At 20,000 rpm, the spindle of a robot vacuum's fan links an outer-rotor motor to a plastic impeller and passes up to 0.02 N m. Along it, from the front end, sit a ball bearing at 0 to 3 mm, a second at 16.5 to 19.5 mm (both 3 x 7 x 3 mm), the rotor's steel hub with a 2.99 mm bore up to 23 mm, and the impeller's hub from 23.3 to 32 mm, whose bore will be made to suit. The second bearing, the rotor and the impeller are pressed on from the impeller's end. Warm, dusty air surrounds the spindle; 60,000 are needed a year.

Everything but the first bearing comes on over one end, so that end has to be the thinnest. The shaft is 3.0 mm across for the bearings and rotor, and steps down over a 0.3 mm long cone to 2.7 mm for the last 8.65 mm. The impeller's seat can then be knurled, to grip in plastic, and still pass through the bearing and the rotor without scoring their bores.

The step lies at 23.05 mm, just past the rotor's hub, so the rotor keeps its full length of fit. At the thin end the peak torque causes 16 x 20/(π x 2.7³) = 5 MPa of shear, so plain low-carbon steel is enough.

Cold heading forms the 32 mm blank with little waste. Both diameters are then ground in one set-up, before the thin end is knurled, because the rotor's fit has only 0.01 mm of interference and any runout between the bearings' seats and the impeller's would shake the impeller. Small chamfers at both ends lead the pressed parts on.

CAD program (CadQuery, mm):

```python
"""Fan shaft, with the impeller's end at z = 0 and the front end, from which the brief measures, at z = 32. The knurl isn't modelled."""

import cadquery as cq

KNURL_STEP = 0.3  # a knurled end is so much thinner than its shaft, and passes through the bearings
SHAFT_BEARING = (3, 7, 3)

ROTOR_TOP = 23
FAN_SHAFT_L = 32
d = SHAFT_BEARING[0]
length = FAN_SHAFT_L
thin_end = FAN_SHAFT_L - ROTOR_TOP - 0.05

r, end = d / 2, (d - KNURL_STEP) / 2
shaft = (
    cq.Workplane("XZ")
    .polyline([
        (0, 0),
        (end - 0.2, 0),
        (end, 0.3),
        (end, thin_end - 0.3),
        (r, thin_end),
        (r, length - 0.3),
        (r - 0.2, length),
        (0, length),
    ])
    .close()
    .revolve(360, (0, 0, 0), (0, 1, 0))
)

result = shaft
```
